The greased gearbox that drives a robot vacuum's roller needs a lid that keeps hair and dust out and steadies two shaft ends. Use the roller axis at the gearbox's open face as origin: a fixed 3 mm pin stands 18.4 mm above it and projects 1.7 mm, and on the axis itself a 3 mm acetal journal, whose main bearing is in the gearbox, projects 1.6 mm, turning at 1,300 rpm with up to 10 N across it. The gearbox's edge follows arcs of 14 mm radius round the axis, 18.3 mm round the pin and 7.2 mm round two points 8 mm either side of a motor shaft 36.9 mm up; bosses with 1.75 mm pilots lie 15.8 mm to each side and 5 mm up. A chassis wall stands 4 mm away, and 1,000,000 are needed a year.

With a wall 4 mm away, the cover has to be thin. I make it a 1.5 mm plate and thicken it only where it supports a shaft: outside, a 6 mm boss for the pin stands 1.3 mm proud, which leaves 1.2 mm to the wall, and a 9 mm boss for the journal stands 1.6 mm proud, which leaves 0.9 mm.

Both holes are blind, so grease stays in and the pin can't work its way out. The pin's hole is 3.05 mm wide and 1.8 mm deep, with a 1 mm floor. The turning journal has its main bearing in the gearbox, and this end only needs steadying against 10 N. But PC-ABS won't last as its bearing: in a plain hole, 10 N on 3 x 1.3 mm is 2.6 MPa, which at 0.2 m/s makes 0.5 MPa·m/s. Dry polycarbonate bears some 0.02, and grease doesn't make up 25 times. So this end runs in an open 3 x 6 x 2 mm ball bearing, pressed in between six small crush ribs. It lies 0.1 mm below the cover's inner face, because the teeth of the pin's gear pass in front of it. Behind it are 0.2 mm of relief for its inner ring and a 0.8 mm floor. The journal reaches 1.5 mm into it, and I ask the designer of its gear to keep it between 2.95 and 2.99 mm, so that it slides in as the cover goes on. The outline is 0.1 mm inside the gearbox's edge, with a small round lug at each of the four screws. The plate moulds between two plain halves with no slides.

The two screws 5 mm up don't hold it shut alone. Its top edge lies 39 mm above them, where about 1 N lifts a 1.5 mm PC-ABS plate by 1 mm and lets hair in. So it has two more lugs with 2.4 mm holes, 15.2 mm to each side and 36.9 mm up, and I ask the gearbox's designer for 5 mm bosses with 1.75 mm pilots under them. The longest free end is then the 19 mm below the lower screws, which 1 N lifts by about 0.12 mm. The screws' heads, 1.8 mm high, leave 0.7 mm to the wall.

CAD program (OpenSCAD, mm):

```openscad
// Gearbox cover. The roller axis meets the gearbox's open face at (-98.5, 14, 19); z is up, and the cover's outside faces -x.

$fn = 96;

DRAFT = 0.6;
LEAD = 0.3;
SMALL_CLEAR = 2.4;
MOTOR_HOLES = 8;
ROLLER_D = 38;
ROLLER = [14, ROLLER_D / 2];
ROLLER_STAGES = [[0.8, 18, 28], [0.5, 12, 62]];

// Distance between the shafts of a stage: module, teeth, teeth.
function spacing(stage) = stage[0] * (stage[1] + stage[2]) / 2;

ROLLER_SHAFTS = [
    ROLLER,
    ROLLER + [0, spacing(ROLLER_STAGES[0])],
    ROLLER + [0, spacing(ROLLER_STAGES[0]) + spacing(ROLLER_STAGES[1])]
];
BOX_JOINT = -98.5;
BOX_OUT = -100;
BOX_SCREWS = [[-1.8, 24], [29.8, 24], [-1.2, 55.9], [29.2, 55.9]];
BEARING_D = 6;
BEARING_SEAT = BOX_JOINT - 2.1;  // a 3 x 6 x 2 ball bearing, 0.1 below the inner face
eps = 0.01;

ROLLER_MOTOR_SCREWS = [for (way = [1, -1]) ROLLER_SHAFTS[2] + [way * MOTOR_HOLES, 0]];

function polar(radius, angle, centre = [0, 0]) = centre + radius * [cos(angle), sin(angle)];

// Sketches in (y, z), heights along x.
module side() {
    rotate([90, 0, 90]) children();
}

module disc(d, place) {
    translate(place) circle(d = d);
}

module box_outline(inset = 0) {
    hull() {
        disc(2 * (14 - inset), ROLLER);
        disc(2 * (18.3 - inset), ROLLER_SHAFTS[1]);
        for (place = ROLLER_MOTOR_SCREWS) disc(2 * (7.2 - inset), place);
    }
}

// A round post that leans in by the draft from height `wide` down to `narrow`.
module post(place, d, wide, narrow) {
    height = wide - narrow;
    translate([place[0], place[1], narrow])
        cylinder(h = height + eps, r1 = d / 2 - height * tan(DRAFT), r2 = d / 2);
}

// A straight hole with a lead-in chamfer at the mouth.
module hole(place, d, mouth, floor) {
    translate(place)
        rotate_extrude()
            polygon([
                [0, floor], [d / 2, floor], [d / 2, mouth - LEAD],
                [d / 2 + LEAD, mouth], [d / 2 + LEAD, mouth + eps], [0, mouth + eps]
            ]);
}

module rib() {
    rotate_extrude()
        polygon([
            [0, BEARING_SEAT - eps], [0.5, BEARING_SEAT - eps], [0.5, BEARING_SEAT + 1],
            [0.25, BEARING_SEAT + 1.6], [0, BEARING_SEAT + 1.6]
        ]);
}

module cover() {
    difference() {
        union() {
            translate([0, 0, BOX_OUT])
                linear_extrude(BOX_JOINT - BOX_OUT) {
                    box_outline(0.1);
                    for (place = BOX_SCREWS) disc(5, place);
                }
            post(ROLLER_SHAFTS[1], 6, BOX_OUT, BOX_OUT - 1.3);
            post(ROLLER, 9, BOX_OUT, BOX_OUT - 1.6);
        }
        hole(ROLLER_SHAFTS[1], 3.05, BOX_JOINT, BOX_OUT - 0.3);
        hole(ROLLER, BEARING_D + 0.1, BOX_JOINT, BEARING_SEAT);

        // relief behind the bearing's inner ring
        translate([0, 0, BEARING_SEAT - 0.2])
            linear_extrude(BOX_JOINT - BEARING_SEAT + 0.2 + eps)
                disc(5, ROLLER);

        translate([0, 0, BOX_OUT - eps])
            linear_extrude(BOX_JOINT - BOX_OUT + 2 * eps)
                for (place = BOX_SCREWS) disc(SMALL_CLEAR, place);
    }

    // crush ribs, which grip the bearing by 0.05
    for (angle = [30:60:330])
        translate(polar(BEARING_D / 2 + 0.45, angle, ROLLER)) rib();
}

side() cover();
```
